A small tracked crane needs a walkable cover over the front of its carrier, strong enough for one 100 kg person in wet boots. From the slewing axis, x forwards and y left, it rests on six posts with M10 threads at x 20 and 450, y ±330, and x 805, y ±160. Welded ribs support it across its width at x 412, 575 and 725, and short ones at each side at x 200. It must leave open the slewing housing, 250 mm across on the axis, and a motor up to 122 mm wide whose centre line runs from (170, 54) to (351, −42). Behind the motor, the worm's housing and an encoder follow the same line back to (−121, 209), and reach up to 62 mm to its left. A hood stands behind x −160. Nothing may pass y ±390 or x 960. We make 150 a year.

A person's weight on one spot sets the thickness. For a strip as wide as its span, the stress is 1.5 × 981 N / 3.04² = 159 MPa, so 3.04 mm of S235 is enough between the ribs, but not at the rear corners. A turret press punches the outline and holes and raises the tread in the same sheet, with no separate grip plate to glue or weld.

The deck is 1,040 × 770 mm. Both sides and the front fold down 50 mm, which stiffens the free edges and turns them away from shins. The rear stays flat, because the cut-out opens there: it clears the housing, then follows the motor at its own slant.

Tread bars 1.6 mm high lie at alternating 45° on a 52 mm grid, so boots grip in every direction. They keep clear of the screws and the cut-out. Six 11 mm holes take the post screws. Each side also has two notches, 60 × 18 mm, and there are twelve 10 mm holes.

The rear corners overhang their posts by 120 mm, and the rear notches cut the side folds there: at x 0 the left side is a flat strip 143 mm wide, and a person at the rear edge would bend the sheet alone at 6 × 981 N × 100 mm / (143 mm × 3.04²) = 445 MPa, while S235 yields at 235. So a 6.35 mm S235 plate lies under each rear corner, from the rear edge to x 190, which leaves room for the short rib's weld, and from the cut-out to y ±365. It is welded on along its edges and round a 40 mm hole at the post. The post bears on the sheet, and the weld in the hole ties the plate to it there; 3 mm high, it leaves 34 mm for the 30 mm post. The sheet's 10 mm hole is carried through. Even across the post's hole, the left plate alone bears 6 × 981 N × 120 mm / (112 mm × 6.35²) = 156 MPa. The two plates add 5.3 kg.

The model, in build123d:

```python
"""Deck."""

import math
from build123d import *

T2 = 1.9
T3 = 3.04
T5 = 4.76
T6 = 6.35
BEND_RADIUS = {T2: 2.5, T3: 4, T5: 7.5}
CLEAR = {3: 3.4, 4: 4.5, 5: 5.5, 6: 6.6, 8: 9, 10: 11, 12: 13.5, 16: 17.5}
SIDES = (1, -1)  # left, right
FOOT_XS = (-72, 542)
BASE_Y = 160
POST_OFFSET = 92
POST_Y = 330
LONG_POSTS = [(x, s * POST_Y) for x in (FOOT_XS[0] + POST_OFFSET, FOOT_XS[1] - POST_OFFSET) for s in SIDES]
SHORT_POSTS = [(805, s * BASE_Y) for s in SIDES]
DECK_REAR = -100
DECK_FRONT = 940
DECK_Y = 385
DECK_EDGE = 50
DECK_NOTCH_XS, NOTCH_WIDTH, NOTCH_DEPTH = (-15, 495), 60, 18
DECK_HOLE, DECK_HOLES = 10, [(x, s * y) for x, y in ((55, 272), (428, 272), (460, 125), (620, 272), (915, 150), (915, 335)) for s in SIDES]
TREAD_PITCH, TREAD_LENGTH, TREAD_WIDTH, TREAD_HEIGHT = 52, 26, 6, 1.6
CORNER_FRONT, CORNER_Y, CORNER_POST_HOLE = 190, 365, 40  # plates under the rear corners; the hole takes the post and a 3 mm weld round it
WORM_ANGLE = -28


def polar(radius, angle, centre=(0, 0)):
    return (centre[0] + radius * math.cos(math.radians(angle)), centre[1] + radius * math.sin(math.radians(angle)))


def turned(point, angle, centre=(0, 0)):
    """The point turned about the origin, then moved to centre."""
    return polar(math.hypot(*point), angle + math.degrees(math.atan2(point[1], point[0])), centre)


def heading(a, b):
    return math.degrees(math.atan2(b[1] - a[1], b[0] - a[0]))


def rounded_corners(corners, radii):
    """For each corner of a polygon: where its arc starts, its middle and its end."""
    arcs = []
    for before, corner, after, r in zip(corners[-1:] + corners[:-1], corners, corners[1:] + corners[:1], radii):
        a, b = (before - corner).normalized(), (after - corner).normalized()
        half = math.acos(max(-1, min(1, a.dot(b)))) / 2
        if r and half < math.pi / 2 - 1e-4:
            arcs.append((corner + a * (r / math.tan(half)), corner + (a + b).normalized() * (r / math.sin(half) - r), corner + b * (r / math.tan(half))))
        else:
            arcs.append((corner, None, corner))
    return arcs


def outline(*corners, mode=Mode.ADD):
    """A polygon in the open sketch; a corner is (x, y) or (x, y, radius)."""
    arcs = rounded_corners([Vector(c[:2]) for c in corners], [c[2] if len(c) == 3 else 0 for c in corners])
    edges = []
    for (start, middle, end), (following, _, _) in zip(arcs, arcs[1:] + arcs[:1]):
        if middle is not None:
            edges.append(Edge.make_three_point_arc(start, middle, end))
        if (following - end).length > 1e-6:
            edges.append(Edge.make_line(end, following))
    add(Face(Wire(edges)), mode=mode)


def span(x0, x1, y0, y1, radius=0, mode=Mode.ADD):
    outline((x0, y0, radius), (x1, y0, radius), (x1, y1, radius), (x0, y1, radius), mode=mode)


def holes(d, points):
    with Locations(*points):
        Circle(d / 2, mode=Mode.SUBTRACT)


def folded(line, t):
    """Section of folded sheet that lies to the left of the line; a corner may give its own inner radius."""
    ways = [heading(a, b) for a, b in zip(line, line[1:])]
    near, far = [], []
    for corner, before, after in zip(line, [ways[0], *ways], [*ways, ways[-1]]):
        turn = (after - before + 180) % 360 - 180
        r = corner[2] if len(corner) == 3 else BEND_RADIUS[t]
        near.append((*corner[:2], turn and r + t * (turn > 0)))
        far.append((*polar(t / math.cos(math.radians(turn / 2)), before + turn / 2 + 90, corner), turn and r + t * (turn < 0)))
    outline(*near, *far[::-1])


DECK_FOLD = BEND_RADIUS[T3] + T3
DECK_CUT = [(DECK_REAR, -185), (75, -185), *(turned(p, WORM_ANGLE) for p in ((190, 62), (345, 62), (345, 198))), (DECK_REAR, 277)]
DECK_FLANGES = list(zip([DECK_REAR, *(x + NOTCH_WIDTH / 2 for x in DECK_NOTCH_XS)], [*(x - NOTCH_WIDTH / 2 for x in DECK_NOTCH_XS), DECK_FRONT - DECK_FOLD]))


def treads():
    """(x, y, angle) of the raised tread bars, clear of the cut-out, the screws and the folds."""
    window = Face(Wire.make_polygon(DECK_CUT))
    grid = [(DECK_REAR + 52 + i * TREAD_PITCH, j * TREAD_PITCH, 45 if (i + j) % 2 else -45) for i in range(19) for j in range(-6, 7)]
    return [(x, y, a) for x, y, a in grid if window.distance_to((x, y, 0)) > 26 and all(math.dist((x, y), p) > 38 for p in LONG_POSTS + SHORT_POSTS)
            and all(math.dist((x, y), p) > 27 for p in DECK_HOLES)]


tread = True

with BuildPart() as bar:
    with BuildSketch():
        Rectangle(TREAD_LENGTH + 2 * TREAD_HEIGHT, TREAD_WIDTH + 2 * TREAD_HEIGHT)
    extrude(amount=TREAD_HEIGHT, taper=45)
with BuildPart() as part:
    with BuildSketch():
        span(DECK_REAR, DECK_FRONT - DECK_FOLD, DECK_FOLD - DECK_Y, DECK_Y - DECK_FOLD)
        outline(*DECK_CUT, mode=Mode.SUBTRACT)
        with Locations(*[(x, s * DECK_Y) for x in DECK_NOTCH_XS for s in SIDES]):
            Rectangle(NOTCH_WIDTH, 2 * NOTCH_DEPTH, mode=Mode.SUBTRACT)
        holes(CLEAR[10], LONG_POSTS + SHORT_POSTS)
        holes(DECK_HOLE, DECK_HOLES)
    extrude(amount=-T3)
    with BuildSketch(Plane.XY.offset(-T3)):  # the rear corners' plates, which the cut-out parts
        span(DECK_REAR, CORNER_FRONT, -CORNER_Y, CORNER_Y)
        outline(*DECK_CUT, mode=Mode.SUBTRACT)
        holes(CORNER_POST_HOLE, LONG_POSTS[:2])
        holes(DECK_HOLE, DECK_HOLES[:2])
    extrude(amount=-T6)
    for start, end in DECK_FLANGES:
        with BuildSketch(Plane.YZ.offset(start)):
            folded([(DECK_Y, -DECK_EDGE), (DECK_Y, 0), (DECK_Y - NOTCH_DEPTH, 0)], T3)
            folded([(NOTCH_DEPTH - DECK_Y, 0), (-DECK_Y, 0), (-DECK_Y, -DECK_EDGE)], T3)
        extrude(amount=end - start)
    with BuildSketch(Plane.XZ):
        folded([(DECK_FRONT, -DECK_EDGE), (DECK_FRONT, 0), (DECK_FRONT - NOTCH_DEPTH, 0)], T3)
    extrude(amount=DECK_Y - DECK_FOLD, both=True)
    if tread:
        bars = [Pos(x, y) * Rot(0, 0, a) for x, y, a in treads()]
        with Locations(*bars):
            add(bar.part, clean=False)
        with Locations(*[Pos(0, 0, -T3) * p for p in bars]):
            add(bar.part, clean=False, mode=Mode.SUBTRACT)

result = part.part
```
